Between the robot's open waist and its tower runs a blue band that hides the edge of a structural plate and holds three ultrasonic sensors. I'd like you to design it.

Datum: the centre of the plate's top face. The plate is 354 × 468 mm, 4 thick, with 29 mm corners. Four M4 threaded supports end 25 mm above it, at 140 across and 90 along. Below, the pillar covers end 7 mm under the datum on an outline of 366 × 480 mm with 35 mm corners, and your band must meet them flush. Above, the tower's covers end 28.5 mm over the datum; their foot is 347 mm wide and reaches 222 mm forward and 210 back. The tower's frame and wiring rise through the middle, within 290 × 360 mm but clear of the supports. The sensors sit in 16.4 mm rubber sleeves, 9.5 mm up, one facing ahead and one turned 38 degrees to each side. Nothing heavy rests on the band. Yearly need is 120.

An unloaded ring this large, at 120 a year, is cheapest as one thermoformed pan of 3 mm ABS with its middle routed out. It is 366 × 480 mm at the foot and 35 mm high, which leaves 0.5 mm below the tower's covers. Sides have 3 degrees of draft and the top edge a 5 mm radius. The flat top still reaches 176 mm from the centre, so the tower's foot stands wholly over it.

Formed sheet strays by a millimetre or so. Inside the walls there is therefore at least 2.6 mm to the plate, so a ring that comes out tight still goes over it.

The opening is 294 × 370 mm, with four tabs that reach in to the supports and take one M4 screw each. The sensors press into 16 mm holes drilled square to the wall. The outer two sit on the corner radii, which already face the right way.

The part in FreeCAD (millimetres):

```python
"""Beam: the blue band. z = 0 is its foot, 7 under the plate's top face, and -Y is ahead; BEAM_Z, BEAM_TOP and PORT_Z are heights above the ground."""

import FreeCAD as App
import Part
from FreeCAD import Vector
from math import cos, radians, sin, tan

WALL = 3  # ABS sheet
CLEAR = {3: 3.4, 4: 4.5, 5: 5.5, 6: 6.6, 8: 9, 12: 13}
BEAM_W, BEAM_D, BEAM_R, BEAM_Z, BEAM_TOP, BEAM_EDGE, BEAM_DRAFT = 366, 480, 35, 471, 506, 5, 3
BEAM_MOUTH, BEAM_SCREWS, BEAM_TAB = (294, 370, 12), (140, 90), 24
PORT_Z = 487.5
PORT_HOLE = 16
PORT_TURN = 38


def slope(angle):
    return tan(radians(angle))


def four(x, y, cx=0, cy=0):
    return [Vector(cx + i * x, cy + j * y, 0) for i in (-1, 1) for j in (-1, 1)]


PORT_R = BEAM_R - (PORT_Z - BEAM_Z) * slope(BEAM_DRAFT)
PORTS = [(Vector(side * (BEAM_W / 2 - BEAM_R) + PORT_R * sin(a), BEAM_R - BEAM_D / 2 - PORT_R * cos(a), PORT_Z - BEAM_Z), Vector(sin(a), -cos(a), slope(BEAM_DRAFT))) for side in (-1, 0, 1) for a in [radians(side * PORT_TURN)]]


def holes(points, d, depth, normal=Vector(0, 0, 1)):
    """Plain holes, to a depth on both sides of their points."""
    axis = Vector(normal).normalize()
    return [Part.makeCylinder(d / 2, 2 * depth, p - axis * depth, axis) for p in points]


def rounded(z, half_w, half_d, r):
    x, y = half_w - r, half_d - r
    centres = [Vector(x, y, z), Vector(-x, y, z), Vector(-x, -y, z), Vector(x, -y, z)]
    arcs = [Part.makeCircle(r, c, Vector(0, 0, 1), 90 * i, 90 * i + 90) for i, c in enumerate(centres)]
    edges = []
    for arc, following in zip(arcs, arcs[1:] + arcs[:1]):
        edges += [arc, Part.makeLine(arc.Vertexes[-1].Point, following.Vertexes[0].Point)]
    return Part.Wire(edges)


def pan(w, d, r, h, draft, edge, wall=0, past=0):
    """A drafted body on z = 0 with a round top edge, less a wall, and drawn on past its open side."""
    low, high = wall - past * slope(draft), wall + (h - wall) * slope(draft)
    foot = rounded(-past, w / 2 - low, d / 2 - low, r - low)
    top = rounded(h - wall, w / 2 - high, d / 2 - high, r - high)
    body = Part.makeLoft([foot, top], True, True)
    return body.makeFillet(edge - wall, [e for e in body.Edges if e.CenterOfMass.z > h - wall - 0.1])


def beam_body(wall=0, past=0):
    return pan(BEAM_W, BEAM_D, BEAM_R, BEAM_TOP - BEAM_Z, BEAM_DRAFT, BEAM_EDGE, wall, past)


def beam_mouth():
    w, d, r = BEAM_MOUTH
    h = BEAM_TOP - BEAM_Z
    body = Part.Face(rounded(0, w / 2, d / 2, r)).extrude(Vector(0, 0, h))
    tab = Part.Face(rounded(0, 20, BEAM_TAB / 2, 5)).extrude(Vector(0, 0, h))
    for p in four(BEAM_SCREWS[0] + 10, BEAM_SCREWS[1]):
        body = body.cut(tab.translated(p))
    corners = []
    for e in body.Edges:
        c = e.CenterOfMass
        if abs(c.z - h / 2) < 0.1 and abs(abs(c.x) - w / 2) < 0.1 and abs(c.y) < BEAM_SCREWS[1] + BEAM_TAB:
            corners.append(e)
    return body.makeFillet(4, corners)


outer, inner, mouth = beam_body(), beam_body(WALL, 2), beam_mouth()
p = outer.cut(inner).cut(mouth)
p = p.cut(holes(four(*BEAM_SCREWS), CLEAR[4], BEAM_TOP - BEAM_Z))
for point, normal in PORTS:
    p = p.cut(holes([point], PORT_HOLE, 2 * WALL, normal))

result = p
Part.show(result)
```
